Under a drone's spray housing spins a 136 mm disc that throws liquid out level, 27 mm below this part's top face. The part closes the housing, carries the disc's motor and takes away about 15 W of its heat. Datum: disc axis and top face, seen from the front, x right, y aft, mm. On top stand the housing's 56 x 74 gasket, centred at (0, 5), with 2.9 tapping screws at (±32, -19) and (±32, 29), and the motor: 30 across, 6 shaft, four M3 on a 22 circle. Its screws come from below, through a 30 mm seal holder, 4 thick, whose lip seals the shaft. A 5 mm nozzle comes down at (9, 28) in a grommet for an 8 hole and 1.5 sheet. Any leak inside must find a way out. It hangs under the tank, 85 mm outside the nearest rotor's circle, so no downwash strikes it; the air reaches 45 °C, with chemical spray all round. 400 a year.

Since it is floor, motor mount and heat sink at once, it is one 1.52 mm aluminium sheet, laser-cut and bent. 5052-H32 takes the 2 mm inside bends without cracking and stands the wet. Black anodising helps it shed heat.

The back is round at 73 mm radius, 5 mm beyond the disc. The front edge lies at y = -35, 3 mm past the gasket. From the back, straight edges run to tips at x = ±106, and along each a wing 84 mm long is bent down. The wings stiffen the wide tips and add surface. They end 24 mm below the top face, so the spray passes 3 mm beneath them.

Counting both faces, less what housing and seal holder cover, the surface is about 0.034 m². At an assumed 10 W/m²K in hover, without downwash but with the black surface's radiation, 15 W warm it by 44 K on average, and by more at the motor. On a 45 °C day that makes 89 °C. Whether the motor stands this is still to be tested, in hover; if not, the sheet needs more surface.

The shaft's hole is 9 mm, and a 6 mm weep hole inside the gasket drains leaks. A 2 mm hole would be too small: surface tension can hold a 15 mm head of water in it (4 x 0.072 N/m / (9810 N/m³ x 0.002 m)), which leaves a pool 13 mm deep on the floor. At 6 mm the head is 5 mm, sheet included, so little more than 3 mm can stay.

The part in FreeCAD (millimetres):

```python
"""Spray shield. z = 0 is its underside, z the disc's axis. It is the housing's floor, and the disc motor's heat sink."""

import math
import FreeCAD as App
import Part
from FreeCAD import Vector

SHEET = 1.52  # thickness
BEND_R = 2
M3_CLEAR = 3.4
TANK_Y = -45
DISC_Y = -50
SHIELD_H = 24
SHIELD_HALF, SHIELD_FRONT, SHIELD_R = 106, -35, 73  # its flat top, inside the bends
WEEP_AT, WEEP_HOLE = (-16, 32), 6  # surface tension would hold a deep pool over a small hole
HOUSING_Y = TANK_Y - DISC_Y  # its middle, behind the disc's axis
EARS = [(x, y) for x in (-32, 32) for y in (-24, 24)]
FEED_AT, FEED_HOLE = (9, 23), 8  # from the housing's middle
DISC_MOTOR_PCD = 22
DISC_SHAFT = 6


def polar(r, degrees):
    return r * math.cos(math.radians(degrees)), r * math.sin(math.radians(degrees))


def ring_of(pcd, count=4, start=45):
    return [polar(pcd / 2, start + 360 * k / count) for k in range(count)]


def mirrored(half):
    return [*half, *[(-x, y) for x, y in reversed(half)]]


def flange(length, angle):
    """A bend and the straight beyond it, in section; the sheet arrives along x between z = 0 and SHEET, and turns down."""
    def on_bend(r, degrees):
        x, z = polar(r, degrees)
        return Vector(x, 0, z - BEND_R)

    inner, outer = (on_bend(r, 90 - angle) for r in (BEND_R, BEND_R + SHEET))
    x, z = polar(length, -angle)
    straight = Vector(x, 0, z)
    start, end = Vector(0, 0, 0), Vector(0, 0, SHEET)
    return Part.Face(Part.Wire([
        Part.Arc(start, on_bend(BEND_R, 90 - angle / 2), inner).toShape(),
        Part.LineSegment(inner, inner + straight).toShape(),
        Part.LineSegment(inner + straight, outer + straight).toShape(),
        Part.LineSegment(outer + straight, outer).toShape(),
        Part.Arc(outer, on_bend(BEND_R + SHEET, 90 - angle / 2), end).toShape(),
        Part.LineSegment(end, start).toShape(),
    ]))


FEED_XY = (FEED_AT[0], FEED_AT[1] + HOUSING_Y)
WING_WAY = math.degrees(math.atan2(SHIELD_FRONT, SHIELD_HALF) + math.acos(SHIELD_R / math.hypot(SHIELD_HALF, SHIELD_FRONT)))  # the right wing faces this way
SHIELD_WING, WING_DROP = [polar(SHIELD_R, WING_WAY), (SHIELD_HALF, SHIELD_FRONT)], SHIELD_H - BEND_R - SHEET


def shield_plan():
    """A round back, and a straight edge to each tip."""
    points = [Vector(x, y, 0) for x, y in mirrored(SHIELD_WING)]
    edges = [Part.LineSegment(a, b).toShape() for a, b in zip(points, points[1:])]
    edges.append(Part.Arc(points[-1], Vector(0, SHIELD_R, 0), points[0]).toShape())
    return Part.Face(Part.Wire(edges))


def holes(*groups):
    return [Part.makeCylinder(d / 2, SHEET + 2, Vector(x, y, -1)) for d, places in groups for x, y in places]


def moved(points, dx, dy):
    return [(x + dx, y + dy) for x, y in points]


shield = shield_plan().extrude(Vector(0, 0, SHEET))
shield = shield.cut(holes(
    (DISC_SHAFT + 3, [(0, 0)]),
    (M3_CLEAR, ring_of(DISC_MOTOR_PCD) + moved(EARS, 0, HOUSING_Y)),
    (FEED_HOLE, [FEED_XY]),
    (WEEP_HOLE, [WEEP_AT]),
))

middle = (Vector(*SHIELD_WING[0], 0) + Vector(*SHIELD_WING[1], 0)) * 0.5
width = math.dist(*SHIELD_WING)
wings = []
for s in (1, -1):
    wing = flange(WING_DROP, 90).extrude(Vector(0, width, 0))
    wing.translate(Vector(0, -width / 2, 0))
    wing.rotate(Vector(0, 0, 0), Vector(0, 0, 1), 90 - s * (90 - WING_WAY))
    wing.translate(Vector(s * middle.x, middle.y, 0))
    wings.append(wing)

result = shield.multiFuse(wings).removeSplitter()
Part.show(result)
```
